- Three hooks of a robot's docking latch must grip their port together, within 0.02 mm of each other. This part takes up the difference in height at one hook.
- It lies between a flat deck and the hook's bearing block, whose top is 24 × 38 mm.
- Two M5 screws pass through, at (-7.5, 13) and (7.5, -13) mm from the block's centre, the first number along the 24 mm side.
- Nominal gap between block and deck: about 0.5 mm, set by trial on a master port.
- Load: each hook pulls its block off the deck with up to 6.6 kN; the screws' preload keeps the joint pressed together.
- Greasy surroundings. 60 a year.

Holding three toes within 0.02 mm by tolerances alone would make deck, blocks and hooks costly. A thin plate that the fitter trims does it with one cheap piece.

It is laser cut from stainless 304, which does not creep under the screws' preload as a plastic shim would, and does not rust once its surface has been rubbed off.

The outline repeats the block's 24 × 38 mm, so the whole face is supported and the block cannot rock. Both holes are 5.5 mm, the usual clearance for M5.

The nominal thickness is 0.46 mm. The fitter laps each shim on the master port until all three toes touch together. After that, it belongs to its hook.

The part in CadQuery (millimetres):

```python
"""Clevis shim, the plate between the hook's bearing block and the deck above it.

The block's centre is at x = 67, y = 0, with x along its 24 mm side. The deck's underside is at z = 64, on the shim's upper face.
"""

import cadquery as cq

CLEAR = {3: 3.4, 4: 4.5, 5: 5.5, 6: 6.6, 8: 9}  # ISO 273 medium
DECK_Z = 64
PIVOT_X = 67
CLEVIS_L = 24
CLEVIS_W = 38
SHIM_T = 0.46  # lapped to suit on a master port, until the three toes meet their ledges within 0.02
CLEVIS_TOP = DECK_Z - SHIM_T
CLEVIS_SCREWS = [(PIVOT_X - 7.5, 13), (PIVOT_X + 7.5, -13)]

shim = (
    cq.Workplane("XY", origin=(0, 0, CLEVIS_TOP))
    .center(PIVOT_X, 0)
    .rect(CLEVIS_L, CLEVIS_W)
    .extrude(SHIM_T)
    .center(-PIVOT_X, 0)
    .pushPoints(CLEVIS_SCREWS)
    .circle(CLEAR[5] / 2)
    .cutThruAll()
)

result = shim
```
